This part joins a servo motor to a cycloidal reducer in the shoulder of a robot arm. We need 80 a year. Sizes are from the reducer's rear face, outward positive, on the common axis.

- Reducer: flange Ø238; bore Ø180, free for 9 mm inward. Eighteen M8 screws on Ø222 pass through this part and the flange, and hold the reducer against 4,000 N m at an emergency stop.
- Motor: 130 mm square, corners on Ø165, 8.8 kg. Its face stands at +10, with a pilot Ø110 x 6 and four M8 screws on Ø145, which reach 8 mm past the face.
- A thin cover lies at +65, on six M4 screws on Ø184.
- The reducer is full of fluid grease. None may leak out, and it must be filled and bled through M8 fittings with the motor in place.
- The surroundings are dusty.

Everything here is round and must be concentric, so I turn it from 6061 aluminium and then drill it.

A Ø179.96 pilot, 8 mm long, enters the reducer and leaves 1 mm to the turning parts. An O-ring groove in that pilot and a 1.5 mm step under the motor keep the grease in at the two joints. They don't seal the motor's shaft: the grease reaches it through the open Ø110 bore, and this part has no seal there. Without one, grease would get into the motor and onto its brake, so I've asked the arm's designer to order the motor with its maker's oil seal on the 22 mm shaft. That seal must lie within the motor's 6 mm pilot, because the reducer's turning input ends only 2 mm from it, and so it needs no room in this part. The motor's M8 threads are 10 mm deep in an 18 mm plate and stay blind, so no grease creeps along them.

The Ø238 flange is 10 mm thick and takes the eighteen screws. Their 13 mm heads reach in to Ø209, so the ring that carries the cover is Ø196 outside. Its Ø172 bore clears the motor's corners by 3.5 mm.

Two Ø8 grease ports sit 73 mm from the axis. That is outside the motor's 65 mm half width and still inside the ring, so a fitter reaches them with only the motor's plugs and the cover off.

CAD program (CadQuery, mm):

```python
"""Motor mount."""

import math
import cadquery as cq

PITCH = {3: 0.5, 4: 0.7, 5: 0.8, 6: 1, 8: 1.25, 10: 1.5, 12: 1.75, 16: 1.5, 18: 1, 24: 1.5}
TAP_DRILL = {3: 2.5, 4: 3.3, 5: 4.2, 6: 5, 8: 6.8, 10: 8.5, 12: 10.2, 16: 14.5, 18: 17, 24: 22.5}
CLEAR = {3: 3.4, 4: 4.5, 5: 5.5, 6: 6.6, 8: 9, 10: 11, 12: 13.5}
SLIP = 0.04
LEAD = 0.5
GREASE_PORT = 8
SHOULDER_MOTOR = (130, 170, 12, 165, 110, 6, 145, 8, 22, 55, (95, 145))
R2_FLANGE = 238
R2_PCD = 222
R2_OUT = 180
MOUNT_T = 10
MOUNT_D = 196
MOUNT_BORE = 172
MOUNT_H = 65
MOUNT_PCD = 184
MOUNT_PILOT = 8
MOUNT_PORTS = [(0, 73), (0, -73)]  # grease inlet and outlet, under the mount's cover


def sin(a):
    return math.sin(math.radians(a))


def cos(a):
    return math.cos(math.radians(a))


def polar(r, a):
    return r * cos(a), r * sin(a)


def ring(count, pcd, start=0.0):
    return [polar(pcd / 2, start + 360 * k / count) for k in range(count)]


def top(z):
    return cq.Workplane("XY", origin=(0, 0, z))


def corners(steps):
    """The (r, z) corners of a half section given as (diameter, z) or (diameter, z, chamfer)."""
    points, out = [cq.Vector(s[0] / 2, s[1]) for s in steps], []
    for k, (p, s) in enumerate(zip(points, steps)):
        out += [p + (points[j % len(points)] - p).normalized() * s[2] for j in (k - 1, k + 1)] if len(s) > 2 else [p]
    return [(p.x, p.y) for p in out]


def turn(steps):
    """Revolves a half section about the Z axis."""
    return cq.Workplane("XZ").polyline(corners(steps)).close().revolve(360, (0, 0), (0, 1))


def tube(outside, inside, z0, z1):
    return [(inside, z0), (outside, z0), (outside, z1), (inside, z1)]


def drill(plane, spots, d, depth):
    return plane.pushPoints(spots).circle(d / 2).extrude(-depth)


def tap(plane, spots, m, depth):
    """Blind threads, with the tap drill three pitches deeper."""
    return drill(plane, spots, m, depth).union(drill(plane, spots, TAP_DRILL[m], depth + 3 * PITCH[m]))


def motor_screws(size):
    return ring(4, size[6], 45)


R2_SCREWS = ring(18, R2_PCD, 10)
MOUNT_SCREWS = ring(6, MOUNT_PCD, 30)
SEAL_GROOVE = (R2_OUT - 3.1, -4.6, 2.65)  # diameter, start, width
MOTOR_STEP, MOTOR_THREAD = (SHOULDER_MOTOR[4] + 5.2, 1.5), 10  # the O-ring's step under the motor; the motor's threads are blind, so that no grease passes it
MOUNT = [(SHOULDER_MOTOR[4], -MOUNT_PILOT, LEAD), (R2_OUT - SLIP, -MOUNT_PILOT, LEAD), (R2_OUT - SLIP, 0), (R2_FLANGE, 0, LEAD), (R2_FLANGE, MOUNT_T, 1), (MOUNT_D, MOUNT_T), (MOUNT_D, MOUNT_H, LEAD),
         (MOUNT_BORE, MOUNT_H, LEAD), (MOUNT_BORE, MOUNT_T), (MOTOR_STEP[0], MOUNT_T), (MOTOR_STEP[0], MOUNT_T - MOTOR_STEP[1]), (SHOULDER_MOTOR[4], MOUNT_T - MOTOR_STEP[1], 0.3)]

groove, start, width = SEAL_GROOVE
result = (
    turn(MOUNT)
    .cut(turn(tube(R2_OUT, groove, start, start + width)))
    .cut(drill(top(MOUNT_T), R2_SCREWS, CLEAR[8], MOUNT_T))
    .cut(tap(top(MOUNT_T), motor_screws(SHOULDER_MOTOR), 8, MOTOR_THREAD))
    .cut(tap(top(MOUNT_H), MOUNT_SCREWS, 4, 9))
    .cut(drill(top(MOUNT_T), MOUNT_PORTS, GREASE_PORT, MOUNT_T + MOUNT_PILOT))
)
```
